We need 30,000 a year of the front section of a drone servo's body. It closes over the gears, holds the upper output bearing and fixes the servo to the aircraft.

From the output axis, with z = 0 at the joint and x along the row of gears:

- Joint outline 23.5 × 9 mm, x −5.75 to 17.75
- Two pilots on the next section locate this one: x −4.72 to −3.85 and 15.85 to 16.72, up to z 1.2, between the body screws, with their sides 1.4 mm from the screws' axes
- Bearing 7 × 2 mm, rear face z 5.4; a 4 mm shaft passes out
- Wheels: radius 3.56 at x 0, up to z 2.85; radius 3.42 at x 4.5, 8.85 and 13.2, up to z 4.7, 6.15 and 2.85; the last one's pinion, radius 1.48, goes on to z 6.25
- Pin ends to support: 1 mm at x 4.5, z 6.2; 0.8 mm at x 8.85, z 7.2; 0.8 mm at x 13.2, z 7.85
- Body screws, 1 mm with 1.8 mm heads, at x −4.7 and 16.7, y ±3.1, heads seated at z 5.7
- Mounting face y −4.5; M1.4 screws at x −9.1 and 19.1, z 2.1

A jam puts up to 86 N on the bearing and 13 N on the nearer mounting screw.

Everything inside opens toward the joint, so this is a moulding in PA6-GF30 from a two-part tool. Only the mounting holes run crosswise and need a slide.

The widest wheel sets the walls: with 0.15 mm of running room, about 0.75 mm of plastic remains beside it. The bearing's seat is 0.03 mm tight, and its shoulder touches the outer ring only.

The pins sit in blind seats. The one at x 13.2 ends at z 7.85, almost level with the 8 mm cap, so a small boss 0.7 mm high closes over it.

The body steps down to z 5.7 at the corners for the screw heads, and a round-ended cap stands between them over the gears.

The tabs lie flush with the mounting face, 4.2 mm wide and 1.2 mm thick, with 1.8 mm holes. The nearer screw's 13 N acts 3.35 mm from the tab's root and bends it to 48 MPa, which this nylon takes on a plain section. But a sharp inside corner at the root, where the bending pulls, could double the stress to about 96 MPa, and this nylon breaks near 100 MPa once it is damp. That corner is therefore rounded to 0.4 mm, which brings the peak down to about 65 MPa. The other tab's corner stays sharp, because its screw's 2.6 mm head stands 0.05 mm from the wall and leaves no room for a radius. The arm there is only 1.35 mm: even 13 N would bend that tab to 19 MPa, or about 39 MPa with the notch.

CAD program (CadQuery, mm):

```python
"""Front case."""

import math
import cadquery as cq

LENGTH, THICK, CORNER = 23.5, 9, 0.5
CASE_X = 6  # middle of the case
SHOULDER_Z = 5.7
CAP_Z = 8
CAP_CENTRES, CAP_EDGE = 11.4, 0.2
LAND_D, LAND_H = 6.2, 0.15  # raised land round the shaft's hole
PIN_BOSS_D, PIN_BOSS_H = 2.5, 0.7
TAB_W, TAB_T, TAB_R, TAB_HOLE = 4.2, 1.2, 0.4, 1.8
TAB_TIPS_X, TAB_HOLES_X = (-10.6, 20.8), (-9.1, 19.1)
TAB_ROOT_R = 0.4  # inside corner of the longer tab, where bending pulls
DRAFT = 0.6
SCREW_FROM_END, SCREW_FROM_FACE = 1.05, 1.4
SCREW_HOLE = 1.1
SCREW_BOSS_D = 2.75
SCREWS = [(CASE_X + i * (LENGTH / 2 - SCREW_FROM_END), j * (THICK / 2 - SCREW_FROM_FACE)) for i in (-1, 1) for j in (-1, 1)]
MESHES = [(0.15, 11, 35), (0.3, 7, 22), (0.3, 7, 22), (0.3, 7, 22), (0.3, 7, 23)]
SHIFTS = [0.2, 0.6, 0.6, 0.6, 0.6]  # in modules: pinion teeth are shifted out, wheel teeth in
WHEEL_ADDENDA = [0.9, 1, 1, 1, 0.95]
CENTRES = [module * (pinion + wheel) / 2 for module, pinion, wheel in MESHES]
WHEEL_R = [module * (wheel / 2 + addendum - shift) for (module, _, wheel), addendum, shift in zip(MESHES, WHEEL_ADDENDA, SHIFTS)]
A_X = CENTRES[4]  # pin of the fourth gear
B_X = A_X + CENTRES[3]  # pin of the first and third gears
C_X = B_X + CENTRES[2]  # pin of the second gear, under the small front boss
GEARS = [(B_X, 0.15, 2.9, 0.8), (C_X, 2.25, 6.25, 0.6), (B_X, 6.15, 3.2, 1), (A_X, 4.7, -0.3, 1.4)]
END_PLAY, TIP_ROOM = 0.08, 0.15  # the play is at each end of a gear
PINS = {A_X: 1, B_X: 0.8, C_X: 0.8}  # diameters
PIN_LEAD_IN = 0.15
LONG_PIN_L, SHORT_PIN_L = 8, 6.5
A_PIN_Z, B_PIN_Z, C_PIN_Z = -1.8, -0.8, 1.35  # feet of the pins
PIN_SEAT_BOSS_D = 2.65
THRUST_D = 1.9
WALL, ROOM_R, FLOOR_R, LEAD_IN = 1, 0.3, 0.25, 0.3
CHAMBER_W, CAP_ROOM_W, RIDGE_Z = THICK - 2 * WALL, 6.85, 5.05  # for the gears
SHAFT_HOLE_D = 4.3
CORE_OUT_D = 1.5
CORE_OUT_Y = 2.55
COLLAR_Z = 5.3
SHAFT_PLAY = 0.1
UPPER_BEARING, UPPER_Z = (4, 7, 2), COLLAR_Z + SHAFT_PLAY
BEARING_GRIP = 0.03  # of the moulded seat; the bearing is also captive between its shoulder and the shaft's


def disc(d, start, end, x=0, y=0, taper=0):
    return cq.Workplane(origin=(x, y, start)).circle(d / 2).extrude(end - start, taper=taper)


def oblong(length, width, start, end, x=0, taper=0):
    return cq.Workplane(origin=(x, 0, start)).slot2D(length, width).extrude(end - start, taper=taper)


def panel(length, width, radius, start, end, x=0, taper=0):
    outline = cq.Sketch().rect(length, width).vertices().fillet(radius)
    return cq.Workplane(origin=(x, 0, start)).placeSketch(outline).extrude(end - start, taper=taper)


def seat(d, x, y, mouth, floor):
    """A round seat from Z = mouth to Z = floor, with a lead-in."""
    lead_in_z = mouth + math.copysign(PIN_LEAD_IN, floor - mouth)
    return (
        cq.Workplane("XZ", origin=(x, y, 0))
        .polyline([(0, mouth), (d / 2 + PIN_LEAD_IN, mouth), (d / 2, lead_in_z), (d / 2, floor), (0, floor)])
        .close()
        .revolve(360, (0, 0, 0), (0, 1, 0))
    )


case = (
    panel(LENGTH, THICK, CORNER, 0, SHOULDER_Z, CASE_X, DRAFT)
    .union(oblong(CAP_CENTRES + THICK, THICK, 0, CAP_Z, CAP_CENTRES / 2, DRAFT))
    .faces(">Z").edges().fillet(CAP_EDGE)
    .union(disc(LAND_D, CAP_Z, CAP_Z + LAND_H))
    .union(disc(PIN_BOSS_D, CAP_Z, CAP_Z + PIN_BOSS_H, C_X).faces(">Z").edges().fillet(CAP_EDGE))
)

# Mounting tabs
tabs = (
    cq.Workplane(origin=(sum(TAB_TIPS_X) / 2, (TAB_T - THICK) / 2, 0))
    .rect(TAB_TIPS_X[1] - TAB_TIPS_X[0], TAB_T)
    .extrude(TAB_W, taper=DRAFT)
    .edges("|Y").fillet(TAB_R)
    .cut(cq.Workplane("XZ").pushPoints([(x, TAB_W / 2) for x in TAB_HOLES_X]).circle(TAB_HOLE / 2).extrude(THICK))
)
case = case.union(tabs)

# Only the longer tab's root is rounded: at the other end the screw's head stands close to the wall
root_x, root_y = CASE_X - LENGTH / 2, TAB_T - THICK / 2
bend = TAB_ROOT_R * (1 - math.sqrt(0.5))
root = (
    cq.Workplane(origin=(root_x, root_y, 0))
    .moveTo(-2 * TAB_ROOT_R, 0)
    .lineTo(-TAB_ROOT_R, 0)
    .threePointArc((-bend, bend), (0, TAB_ROOT_R))
    .lineTo(0, 2 * TAB_ROOT_R)
    .lineTo(2 * TAB_ROOT_R, 2 * TAB_ROOT_R)
    .lineTo(2 * TAB_ROOT_R, -2 * TAB_ROOT_R)
    .lineTo(-2 * TAB_ROOT_R, -2 * TAB_ROOT_R)
    .close()
    .extrude(TAB_W, taper=DRAFT)
)
case = case.union(root)

# Gear chamber, clear of the screw bosses
room = (
    cq.Sketch()
    .push([(CASE_X, 0)])
    .rect(LENGTH - 2 * WALL, CHAMBER_W)
    .reset()
    .push(SCREWS)
    .circle(SCREW_BOSS_D / 2, mode="s")
    .clean()
    .reset()
    .vertices()
    .fillet(ROOM_R)
)
chamber = cq.Workplane().placeSketch(room).extrude(SHOULDER_Z - WALL, taper=DRAFT).faces(">Z").edges().fillet(FLOOR_R)
mouth_x, mouth_y = (LENGTH - WALL) / 2, (THICK - WALL) / 2
case = (
    case.cut(chamber)
    .faces("<Z")
    .edges(cq.selectors.BoxSelector((CASE_X - mouth_x, -mouth_y, -1), (CASE_X + mouth_x, mouth_y, 1), boundingbox=True))
    .chamfer(LEAD_IN)
)

# Relief for the wheels
case = (
    case.cut(oblong(CAP_CENTRES + CAP_ROOM_W, CAP_ROOM_W, SHOULDER_Z - WALL - FLOOR_R, RIDGE_Z, CAP_CENTRES / 2))
    .cut(
        oblong(CAP_CENTRES - B_X + CAP_ROOM_W, CAP_ROOM_W, RIDGE_Z, CAP_Z - WALL, (B_X + CAP_CENTRES) / 2)
        .faces(">Z").edges().fillet(FLOOR_R)
    )
    .cut(disc(2 * (WHEEL_R[3] + TIP_ROOM), 0, RIDGE_Z, A_X, taper=DRAFT))
    .union(disc(THRUST_D, GEARS[3][1] + END_PLAY, RIDGE_Z, A_X))
)
for x, mesh, top in ((0, 4, SHOULDER_Z - WALL), (B_X, 2, GEARS[2][1] + LEAD_IN), (C_X, 1, GEARS[1][1] + GEARS[1][3] + LEAD_IN)):
    case = case.cut(disc(2 * (WHEEL_R[mesh] + TIP_ROOM + top * math.tan(math.radians(DRAFT))), 0, top, x, taper=DRAFT))
for y in (-CORE_OUT_Y, CORE_OUT_Y):
    case = case.cut(disc(CORE_OUT_D, RIDGE_Z, CAP_Z - WALL, A_X, y, DRAFT))

# Seat of the upper bearing; its shoulder touches the outer ring only
shoulder_z = UPPER_Z + UPPER_BEARING[2]
seat_d = UPPER_BEARING[1] - BEARING_GRIP
shoulder_d = UPPER_BEARING[1] - 1.4
bearing_seat = (
    cq.Workplane("XZ")
    .polyline([
        (0, SHOULDER_Z - WALL),
        (WHEEL_R[4] + TIP_ROOM, SHOULDER_Z - WALL),
        (seat_d / 2, UPPER_Z),
        (seat_d / 2, shoulder_z),
        (shoulder_d / 2, shoulder_z),
        (shoulder_d / 2, shoulder_z + END_PLAY),
        (SHAFT_HOLE_D / 2, shoulder_z + END_PLAY),
        (SHAFT_HOLE_D / 2, CAP_Z + LAND_H),
        (0, CAP_Z + LAND_H),
    ])
    .close()
    .revolve(360, (0, 0, 0), (0, 1, 0))
)
case = case.cut(bearing_seat)

# Seats of the gear pins
case = case.union(disc(PIN_SEAT_BOSS_D, GEARS[2][1] + END_PLAY, CAP_Z - WALL, B_X))
case = case.union(panel(PIN_SEAT_BOSS_D + 0.6, PIN_SEAT_BOSS_D, 0.8, GEARS[1][2] + END_PLAY, CAP_Z - WALL, C_X + 0.3))
for x, gear_z, pin_end in ((A_X, GEARS[3][1], A_PIN_Z + LONG_PIN_L), (B_X, GEARS[2][1], B_PIN_Z + LONG_PIN_L), (C_X, GEARS[1][2], C_PIN_Z + SHORT_PIN_L)):
    case = case.cut(seat(PINS[x], x, 0, gear_z + END_PLAY, pin_end + 2 * END_PLAY))

for x, y in SCREWS:
    case = case.cut(seat(SCREW_HOLE, x, y, SHOULDER_Z, 0))

result = case
```
